- Corner upright of the stand under a clean-air cabinet. Heights are from the floor, sideways sizes from the leg's axis.
- The cabinet rests at 765 mm. Rails 38.1 mm wide, centred on the axis, meet two adjacent faces at 714 to 765 mm. More meet the end side at 660 to 711 and 69 to 120 mm and, on the rear legs, the long side at 168 to 206 mm.
- Below is a foot plate, 38.1 mm square, with its top at 26.8 mm. An M10 nut on it measures 19.6 mm across corners, and the foot's stud rises to 72 mm. The foot winds out by 25 mm.
- A castor swivels 72 mm from the axis, and its brake pedal sweeps a radius of 50.2 mm.
- Downward load: 220 kg on two diagonal feet, with 500 N over one: 2158 / 2 + 500 = 1580 N.
- Sideways load at 10° tilt, on two legs: 2158 x sin 10° / 2 = 187 N each.
- 1600 a year.

The leg must carry 1580 N, take a nut and stud inside its foot, and stay out of a castor's way. Square steel tube does all three. It is sawn to 738.2 mm, which fills the height between foot plate and cabinet, and it welds straight to the rails.

The outside is 38.1 mm, so its faces lie flush with rails and foot plate. A 50.8 mm tube would reach 25.4 mm from the axis, and the brake pedal comes within 21.8 mm.

With a 1.6 mm wall the section is 230 mm², so the downward load gives only 1580 / 230 = 7 MPa. Sideways load asks more. With the foot wound out, the floor is 740 mm below the top rail: 187 x 0.74 = 138 N m, over 2670 mm³, is 52 MPa. S235 yields at 235 MPa.

The bore of 34.9 mm clears the nut. The leg needs no vent hole, because its top stays open during welding and coating.

The part in OpenSCAD (millimetres):

```openscad
// Leg. Drawn lying along x, with its middle at the origin; in the stand it is upright.

$fn = 96;

T_PLATE = 4.76;
STAND_H = 765;
TUBE = 38.1;
TUBE_WALL = 1.6;
TUBE_R = 2;
FOOT_H = 12;
LEG_Z = FOOT_H + 10;  // wound up, the feet pass a door sill
LEG_L = STAND_H - LEG_Z - T_PLATE;

module rounded_square(size, r) {
    offset(r = r)
        square(size - 2 * r, center = true);
}

rotate([90, 0, 90])
    linear_extrude(height = LEG_L, center = true)
        difference() {
            rounded_square(TUBE, TUBE_R);
            rounded_square(TUBE - 2 * TUBE_WALL, TUBE_R - TUBE_WALL);
        }
```
